A robot's hollow lower arm carries a cable conduit, which must be held at two places along its length; 4,000 holders a year are needed. Each sits on a flat seat inside the arm and is drawn down by two M5 × 16 screws, 50 mm apart across the conduit, which come from outside through 7 mm of wall. The conduit's axis runs 22 mm above the seat, midway between the screws. It is gripped by a slit rubber bush made for a round hole 36 mm in diameter and 12 mm long; with the bush out, the harness plugs pass through that hole. The room is 92 mm wide and 48 mm high above the seat, but the seat itself is only 64 mm wide, and the holder must come in through a window 70 mm wide. The conduit tugs with up to 50 N along its axis.

The bush sets the hole and its length, so the simplest holder is a block cut from 12 mm plate. I take 6061-T6: it is light on a moving arm, takes threads well and needs no paint indoors. A laser cuts outline and bore in one go, and only the two threads remain to be cut.

The outline is 62 × 44 mm with 4 mm corners. That puts the bore's middle 22 mm above the seat with 4 mm of metal at top and bottom, passes the 70 mm window, and leaves 4 mm overhead for lifting the block into place.

The M5 threads enter from the long edge and are 11 mm deep; the screws reach 9 mm into them. At 25 mm from the middle they keep at least 4.5 mm from the bore. A tug of 50 N at 22 mm tips the block over half its thickness: 1,100 / 6 = 183 N, shared by two screws.

The model, in build123d:

```python
"""Conduit holder.

The seat lies at y = -127, and up from it is +Y. The conduit runs along Z, at x = 0 and y = -105.
"""

import math
from collections import namedtuple
from build123d import *

X, Y, Z = Vector(1, 0, 0), Vector(0, 1, 0), Vector(0, 0, 1)
Holes = namedtuple("Holes", "points out d depth kind chamfer", defaults=["drill", 0])  # kind: drill, flat, ream, tap or fine; chamfer: at the mouth
Seat = namedtuple("Seat", "at out face steps core", defaults=[0])  # faced diameter, steps (d, depth, is a fit), cast hole
Rim = namedtuple("Rim", "at out width height radius", defaults=[0, 0])  # the broken edge of a milled face: round, or oblong with a height and a corner radius


def facing(at, out):
    """The plane at a point whose normal is out."""
    across = Y if abs(out.X) > 0.5 else X
    return Plane(Vector(at), x_dir=across - out * across.dot(out), z_dir=out)


def grid(at, out, du, dv):
    """The corners of a rectangle of holes, or a pair if one side is 0."""
    return [facing(at, out).from_local_coords((u, v)) for u in sorted({-du / 2, du / 2}) for v in sorted({-dv / 2, dv / 2})]


STOCK, LEAD_IN, REAM_STEP = 2.5, 0.5, 0.5  # machining stock on castings; chamfer at the mouth of a seat; what a reamer leaves in a blind hole
EDGE_BREAK = 0.5  # on cut edges that a hand meets
PITCH = {3: 0.5, 4: 0.7, 5: 0.8, 6: 1, 8: 1.25, 10: 1.5, 16: 2}
ARM_OUTER_Y = -135
ARM_WALL = 7
HOLDER_PITCH = 50
HOLDER_T = 12
CONDUIT_Y = -105
HOLDER_BORE = 36
HOLDER_Y = ARM_OUTER_Y + ARM_WALL + 1


def outline(corners):
    """A face on XY through corners, rounded where they have a radius."""
    points, runs = [Vector(c[0], c[1]) for c in corners], []
    for k, (corner, p) in enumerate(zip(corners, points)):
        if len(corner) < 3:
            runs.append((p,))
            continue
        back, on = (points[k - 1] - p).normalized(), (points[(k + 1) % len(points)] - p).normalized()
        half = math.acos(back.dot(on)) / 2
        reach = corner[2] / math.tan(half)
        runs.append((p + back * reach, p + (back + on).normalized() * (corner[2] / math.sin(half) - corner[2]), p + on * reach))
    edges = []
    for run, following in zip(runs, runs[1:] + runs[:1]):
        edges += [Edge.make_three_point_arc(*run)] if len(run) == 3 else []
        edges.append(Edge.make_line(run[-1], following[0]))
    face = Face(Wire(edges))
    return face if face.normal_at().Z > 0 else -face


def oblong(u, v, width, height, radius=0):
    """The corners of a rectangle about (u, v)."""
    return [(u + a * width / 2, v + b * height / 2, radius)[:3 if radius else 2] for a, b in ((-1, -1), (1, -1), (1, 1), (-1, 1))]


def slab(axis, corners, start, end, edge=0, ends=(0, -1)):
    """An outline in (y, z), (x, z) or (x, y), extruded along X, Y or Z, with the edges of its ends rounded."""
    low, high = sorted((start, end))
    plane = Plane.YZ.offset(low) if axis == X else Plane.XZ.offset(-low) if axis == Y else Plane.XY.offset(low)
    with BuildPart() as part:
        extrude(plane * outline(corners), high - low, dir=axis)
        if edge:
            levels = part.faces().sort_by(Axis((0, 0, 0), axis))
            fillet([e for k in ends for e in levels[k].edges()], edge)
    return part.part


def turned(profile, at=(0, 0, 0), out=Z):
    """A profile in (r, z), revolved about out."""
    with BuildPart() as part:
        revolve(Plane.XZ * outline(profile), Axis.Z)
    return part.part.moved(facing(at, out).location)


def cut(*solids):
    add(list(solids), mode=Mode.SUBTRACT)


def thread_of(holes):
    """Pitch, length of thread and depth of the drilled hole. A fine thread is a plug's, at the mouth of a long hole."""
    return (1, 10, holes.depth) if holes.kind == "fine" else (PITCH[holes.d], holes.depth, holes.depth + 2 * PITCH[holes.d])


def hole_profile(holes):
    r, depth, c = holes.d / 2, holes.depth, holes.chamfer
    mouth = [(0, 1), (r + c, 1), (r + c, 0), (r, -c)] if c else [(0, 1), (r, 1)]
    if holes.kind in ("tap", "fine"):
        pitch, length, depth = thread_of(holes)
        core = r - pitch / 2
        return [*mouth, (r, -length), (core, -length), (core, -depth), (0, -depth - core * math.tan(math.radians(31 if holes.kind == "fine" else 20)))]
    if holes.kind == "ream":
        return [*mouth, (r, -depth), (r - REAM_STEP / 2, -depth), (r - REAM_STEP / 2, -depth - REAM_STEP), (0, -depth - REAM_STEP)]
    return [*mouth, (r, -depth), (0, -depth - r * math.tan(math.radians(20)) * (holes.kind == "drill"))]


def seat_profile(seat):
    profile, top = [(0, STOCK + 1), (seat.face / 2, STOCK + 1), (seat.face / 2, 0)], 0
    for d, depth, _ in seat.steps:
        profile += [(d / 2 + LEAD_IN, 0), (d / 2, -LEAD_IN)] if top == 0 else [(d / 2, -top)]
        profile.append((d / 2, -depth))
        top = depth
    return profile + [(0, -top)]


def rim_face(rim, more=0):
    """The face inside a rim; with more, the section of its chamfer so much further out and down."""
    width = rim.width + 2 * more
    face = outline(oblong(0, 0, width, rim.height + 2 * more, rim.radius + more)) if rim.height else Face(Wire.make_circle(width / 2))
    return facing(rim.at, rim.out).offset(-more).location * face


def rim_chips(rim):
    foot = rim_face(rim, EDGE_BREAK).translate(rim.out * -EDGE_BREAK)
    with BuildPart() as chips:
        extrude(foot, 3 * EDGE_BREAK)
        extrude(foot, 3 * EDGE_BREAK, taper=45, mode=Mode.SUBTRACT)
    return chips.part


def machine(*features, local=Pos(0, 0, 0)):
    """Cuts seats, flats, rims and holes; local is where the piece lies in its link."""
    for f in features:
        if isinstance(f, Holes):
            tools = [turned(hole_profile(f), p, f.out) for p in f.points]
        elif isinstance(f, Seat):
            tools = [turned(seat_profile(f), f.at, f.out)]
        elif isinstance(f, Rim):
            tools = [rim_chips(f)]
        else:
            tools = [facing(f.at, f.out).location * slab(Z, oblong(0, 0, f.length, f.width, 10), 0, STOCK + 1)]
        cut(*(local.inverse() * tool for tool in tools))


HOLDER_THREADS = Holes(grid((0, HOLDER_Y, HOLDER_T / 2), -Y, HOLDER_PITCH, 0), -Y, 5, 11, "tap")

with BuildPart() as holder:
    add(slab(Z, oblong(0, CONDUIT_Y, HOLDER_PITCH + 12, 2 * (CONDUIT_Y - HOLDER_Y), 4), 0, HOLDER_T))
    machine(Holes([Vector(0, CONDUIT_Y, HOLDER_T)], Z, HOLDER_BORE, HOLDER_T), HOLDER_THREADS)

result = holder.part
```
